In a three-cell AA battery box, two places at the ends of the cell chain need a terminal: one touches a cell's plus pole, the other has a spring of 5.5 mm diameter soldered on for the minus pole. One part should serve both. That makes 20,000 a year.

It sits on a plastic wall. From the wall's top edge downward: the wall is 1.4 mm thick at the top, with 0.4 mm chamfers, and about 1.6 mm thick 10 mm down. The cell's axis lies 5 mm below the edge, and the floor 12.5 mm below. At the plus pole two ribs leave 6.3 mm of width. The lid comes down to 0.5 mm above the edge.

A lead is soldered to it near the top. It carries 1.6 A with both motors stalled. It goes in by hand from above and must stay put when cells are changed.

The wall offers both its faces and its top, so the terminal is a clip folded over it. It needs spring and solderability together: nickel-plated brass, 0.4 mm thick, stamped and bent.

The gap between the legs is 1.4 mm, equal to the wall's top. Lower down the wall is 0.2 mm thicker and spreads the legs, which gives the grip without barbs or screws. The inner bends of 0.4 mm sit over the wall's chamfers.

At 6 mm wide it passes between the ribs and still takes the 5.5 mm spring. The legs are 9.6 mm long. The spring's lower edge comes 7.75 mm below the wall's top, so it has full backing, and the floor stays clear.

Above the wall there is only the 0.4 mm of metal, so the lid closes with 0.1 mm to spare and keeps the clip down. The legs' corners are rounded to 1 mm for fingers and for entry.

The model, in CadQuery:

```python
"""End contact."""

import cadquery as cq

CONTACT_T = 0.4
CONTACT_R = 0.4
CONTACT_GAP = 1.4
CONTACT_LEG = 9.6
CONTACT_W = 6
CONTACT_CORNER = 1
width = CONTACT_W

base = cq.Workplane("XY", origin=(0, 0, -CONTACT_LEG))

gap = (
    base.box(width, CONTACT_GAP, CONTACT_LEG, centered=(True, True, False))
    .faces(">Z")
    .edges("|X")
    .fillet(CONTACT_R)
)

clip = (
    base.box(
        width,
        CONTACT_GAP + 2 * CONTACT_T,
        CONTACT_LEG + CONTACT_T,
        centered=(True, True, False),
    )
    .faces(">Z")
    .edges("|X")
    .fillet(CONTACT_R + CONTACT_T)
    .cut(gap)
    .edges("|Y")
    .edges("<Z")
    .fillet(CONTACT_CORNER)
)

result = clip
```
